Please design the swinging arm that holds a robot's left drive wheel and contains its reducer.

Datum: the motor's axis at its mounting face; x to the rear, y up, z outboard. The motor (10 mm boss, M2.5 screws at y ±8) lies inboard on the pivot. Gears run on 2 mm pins at x 15 and 34.2, the second pin reaching in to z −2.8. Their tip radii are 12.4 and 16. The 6 mm wheel shaft is at x 55, with a gear of 16.6 tip radius and two 6 × 13 × 5 bearings. The wheel's mid-plane is z −9, its edge z −0.5; its hollow is 59 mm across, with the hub's end at z −9.5.

The cover closes at z 12, with screws at (17.5, ±15.3) and (44.5, ±16.5). The motor's cap uses the first pair from inboard.

A spring pulls rearward with 12 N at (−6, 33.5), z 10.5. The deck, y 19 to 21, stops the arm above; a slot under the spring lets it drop 27°. At full drop the arm must hold down the lever of a microswitch on the deck, at x 10, y 22.3 to 25.5, z 5 to 15. Wheel load 16 N, torque 0.7 N m. 300,000 a year.

One piece has to keep bearings, pins and motor in line, so the arm is a closed cup of glass-filled nylon, injection moulded, with 1.6 mm walls and a 2 mm floor.

The bearings sit in a 17.4 mm boss that reaches into the wheel's hollow, with their middles at z −7 and −0.5. The wheel then overhangs the nearer one by only 2 mm, and its load puts 16 × 8.5 / 6.5 = 21 N on that one. The other carries more: at 0.7 N m the gear's teeth, 16 mm from the axis and with their middle at z 5, push with 0.7 / 0.016 / cos 20° = 47 N, which with the wheel's load makes about (47 × 12 + 16 × 2) / 6.5 = 92 N. Bearings of this size stand over 300 N at rest. The seats are 0.08 mm tight.

The pins stand in blind 1.98 mm seats. The second has its own boss to z −4, since it carries the highest pin load.

A horn, 6 × 8.5 mm at its root, rises from the pivot's end to a 3 mm thick eye with a 2 mm hole for the spring. At the root, 12 N × 19.5 mm gives under 5 MPa. Dropped 27°, the horn's rear face reaches x 10 at y 25.5 and so works the switch. A groove thins most of the horn to walls of 1.8 mm; the first 4 mm at the root stay solid, 6 mm thick, and may sink or hold a void, which costs little at that stress. Screw pilots enter the bosses from both faces, so cover and motor cap share two of them.

The model, in build123d:

```python
"""Left gear arm."""

import math
from build123d import *

SIDES = (1, -1)  # left, right
DRAFT = 0.6
GRIP = 0.08  # how much tighter a moulded seat is than what is pressed into it
SMALL_PILOT = 1.75
SMALL_BOSS = 5


def polar(r, angle, x=0, y=0):
    return x + r * math.cos(math.radians(angle)), y + r * math.sin(math.radians(angle))


def chain(*steps):
    """The axes of a gear train from the motor on, by centre distance and direction."""
    axes = [(0, 0)]
    for distance, angle in steps:
        axes.append(polar(distance, angle, *axes[-1]))
    return axes


PINION, FIRST_WHEEL = (0.5, 12, 0.3), (0.5, 48, -0.3)
FIRST_PINION = (0.6, 12, 0.3)
SECOND_WHEEL = (0.6, 52, -0.3)
SECOND_PINION = (0.8, 12, 0.3)
OUTPUT_GEAR = (0.8, 40, -0.3)
PIN_SEAT = 1.98
PIN_Z = 0.9
LONG_PIN_Z = -2.8
CASE_PLATE = 2
CASE_H = 12
CASE_WALL = 1.6
FIRST_TEETH = (4.2, 7.2)
WHEEL_MESHES = [(PINION, FIRST_WHEEL), (FIRST_PINION, SECOND_WHEEL), (SECOND_PINION, OUTPUT_GEAR)]


def train(meshes, *angles):
    return chain(*[(a[0] * (a[1] + b[1]) / 2, angle) for (a, b), angle in zip(meshes, angles)])


MOTOR_365 = (27.7, 32.6, 10, 2.3, 8, 2.5)
MOTOR_SEAT = 1.5  # under the heads of the M2.5 screws
WHEEL_AXES = train(WHEEL_MESHES, 0, 0, 0)
ARM_RADII, ARM_BOSSES = (14, 14.6, 18.3, 18.8), [(x, s * y) for x, y in ((17.5, 15.3), (44.5, 16.5)) for s in SIDES]
WHEEL_BEARINGS = (-9.5, -3)  # two 686
HORN, HORN_Z = [(-5, 10), (1, 10), (-3, 29), (-9, 29)], 3.5  # the arm's lever for its spring and its switch
EYE, EYE_W, EYE_T = (-6, 33.5), 6, 3


def circle(x, y, d):
    return Pos(x, y) * Face(Wire.make_circle(d / 2))


def polygon(points, r=0):
    face = Face(Wire.make_polygon(points))
    face = face if face.normal_at().Z > 0 else Face(Wire.make_polygon(points[::-1]))
    return face.fillet_2d(r, face.vertices()) if r else face


def rect(x0, x1, y0, y1, r=0, grow=0):
    (x0, x1), (y0, y1) = sorted((x0, x1)), sorted((y0, y1))
    return polygon([(x0 - grow, y0 - grow), (x1 + grow, y0 - grow), (x1 + grow, y1 + grow), (x0 - grow, y1 + grow)], r and r + grow)


def centred(w, h, r=0, x=0, y=0):
    return rect(x - w / 2, x + w / 2, y - h / 2, y + h / 2, r)


def hull(circles, grow=0):
    """The outline that a band takes round circles (x, y, r)."""
    circles = [(x, y, r + grow) for x, y, r in circles]
    outer = [max(circles, key=lambda c: c[0] * math.cos(k * math.pi / 90) + c[1] * math.sin(k * math.pi / 90) + c[2]) for k in range(180)]
    outer = [c for k, c in enumerate(outer) if c != outer[k - 1]]
    pairs = list(zip(outer, outer[1:] + outer[:1]))
    ways = [math.degrees(math.atan2(b[1] - a[1], b[0] - a[0]) - math.acos((a[2] - b[2]) / math.dist(a[:2], b[:2]))) for a, b in pairs]
    edges = []
    for k, (a, b) in enumerate(pairs):
        turn = (ways[k] - ways[k - 1]) % 360
        edges.append(Edge.make_three_point_arc(*[polar(a[2], ways[k - 1] + f * turn, *a[:2]) for f in (0, 0.5, 1)]))
        edges.append(Edge.make_line(polar(a[2], ways[k], *a[:2]), polar(b[2], ways[k], *b[:2])))
    return Face(Wire(edges))


def slot(a, b, width):
    return hull([(*a, width / 2), (*b, width / 2)])


def prisms(sketch, z0, z1, draft=DRAFT, on=Plane.XY):
    """Sketches extruded from z0 to z1, narrowing on the way; up to 3 high they take no draft."""
    solids = []
    for face in [f for s in (sketch if isinstance(sketch, list) else [sketch]) for f in s.faces()]:
        solid = Solid.extrude(Pos(0, 0, z0) * face, (0, 0, z1 - z0))
        if draft and abs(z1 - z0) > 3.01:
            walls = [f for f in solid.faces() if abs(f.normal_at().Z) < 0.5]
            solid = solid.draft(walls, Plane((0, 0, z0), z_dir=(0, 0, z1 - z0)), draft)
        solids.append(on.location * solid)
    return solids


def prism(*sizes, **words):
    return prisms(*sizes, **words)[0]


def pad(*sizes, **words):
    add(prisms(*sizes, **words))


def pocket(*sizes, **words):
    add(prisms(*sizes, **words), mode=Mode.SUBTRACT)


def bosses(points, d, *sizes, **words):
    pad([circle(*p, d) for p in points], *sizes, **words)


def holes(points, d, z0, z1, draft=0, **words):
    pocket([circle(*p, d) for p in points], z0, z1, draft, **words)


def pilots(points, d, mouth, end, **words):
    holes(points, d, mouth, end, DRAFT, **words)


def case_plan(axes, radii, screws, inset=0):
    return hull([(*p, r) for p, r in zip(axes, radii)] + [(*p, SMALL_BOSS / 2) for p in screws], -inset)


def case_features(axes, radii, screws, motor, across=90, long_pin=True):
    """The cup, its screw bosses, the motor's seat and the seats of two pins."""
    pad(case_plan(axes, radii, screws), CASE_H, 0)
    pocket(case_plan(axes, radii, screws, CASE_WALL), CASE_H, CASE_PLATE)
    bosses(screws, SMALL_BOSS - 0.3, CASE_PLATE, CASE_H)
    bosses([axes[1]], 5, CASE_PLATE, FIRST_TEETH[0] - 0.4)
    pilots(screws, SMALL_PILOT, CASE_H, 5.9)
    pilots(screws, SMALL_PILOT, 0, 5)
    holes([axes[0]], motor[2] + 0.1, 0, CASE_PLATE)
    ends = [polar(s * motor[4], across) for s in SIDES]
    holes(ends, motor[5] + 0.3, 0, CASE_PLATE)
    if motor[5] > 2:
        pocket(slot(*ends, 5.4), MOTOR_SEAT, CASE_PLATE)
    holes(axes[1:3], PIN_SEAT, PIN_Z, CASE_H)
    if long_pin:
        bosses([axes[2]], 5.4, 0, LONG_PIN_Z - 1.2)
        holes([axes[2]], PIN_SEAT, LONG_PIN_Z, CASE_H)


axle, low = [WHEEL_AXES[3]], WHEEL_BEARINGS[0]
with BuildPart() as arm:
    case_features(WHEEL_AXES, ARM_RADII, ARM_BOSSES, MOTOR_365)
    bosses(axle, 17.4, 0, low)
    holes(axle, 11, low, CASE_PLATE)
    for z in WHEEL_BEARINGS:
        holes(axle, 13 - GRIP, z, z + 5)  # ball bearing 686
    add(prism(polygon(HORN, 0.5), CASE_H, HORN_Z) - prism(case_plan(WHEEL_AXES, ARM_RADII, ARM_BOSSES, 0.8), CASE_H, 0))
    pocket(slot((-3.9, 19), (-5.3, 25.5), 2.4), CASE_H, HORN_Z + 2)
    pad(centred(EYE_W, 10, 1, EYE[0], EYE[1] - 1), CASE_H, CASE_H - EYE_T)
    holes([EYE], 2, CASE_H, CASE_H - EYE_T)  # for the spring's hook

result = arm.part
```
